Inside a sealed drive, a connector board must be held up and earthed to the housing at two places, left and right. One part must serve both. Datum: the axis of an M2.5 screw with a 4.5 mm head, y up; the part lies flat under that head, on an upright circuit board.

- Connector board: horizontal, 1.6 mm thick, underside at y = 7.4.
- It has two plated holes of 1.55 mm, at x = -2.1 and x = 0.5, on a line 0.4 mm in front of the upright board's face. On the other side of the drive they are mirrored.
- The part is soldered to the connector board first. The screw follows later and must still find its thread.
- Duty: functional earth, no moving load, about 95 °C.
- Needed: 6,000 a year, two to a drive.

A flat blank can do the whole job, because the plated holes lie on a line parallel to the upright board's face. I stamp it from 0.8 mm C260 brass, so its middle falls on the holes' line, 0.4 mm out. Tin plating makes it solder well. Being flat, it can be turned over for the mirrored side.

A 6 mm wide body rises from the screw to shoulders at y = 7.4, which carry the connector board. Two pins, 1 mm wide, pass through it and stand out 0.5 mm for the solder. Their diagonal is 1.28 mm, so they drop freely into 1.55 mm holes.

The eye is 3.1 mm for an M2.5 screw. That gives 0.3 mm of float all round after soldering, and the 4.5 mm head still covers the hole's edge.

CAD program (CadQuery, mm):

```python
"""Earth lug."""

import cadquery as cq

PUNCH_R = 0.3
SPACER_Y = 10
PCB = 1.6
PIN_OUT = 1
DECK_Y = 17.4
EARTH_T, EARTH_W, EARTH_HOLE, EARTH_PIN_W, EARTH_PINS_X = 0.8, 6, 3.1, 1, (-2.1, 0.5)  # two lugs carry and earth the connector board


def earth_lug():
    """Its eye lies under a board screw, its shoulders under the connector board, and its two pins are soldered into it."""
    shoulder = DECK_Y - SPACER_Y
    pin = PCB + PIN_OUT / 2
    return (
        cq.Workplane("XY")
        .circle(EARTH_W / 2)
        .extrude(EARTH_T)
        .pushPoints([(0, shoulder / 2)])
        .rect(EARTH_W, shoulder)
        .extrude(EARTH_T)
        .pushPoints([(x, shoulder + pin / 2) for x in EARTH_PINS_X])
        .rect(EARTH_PIN_W, pin)
        .extrude(EARTH_T)
        .edges("|Z")
        .edges(">Y")
        .fillet(PUNCH_R)
        .faces(">Z")
        .workplane(origin=(0, 0, 0))
        .hole(EARTH_HOLE)
    )


result = earth_lug()
```
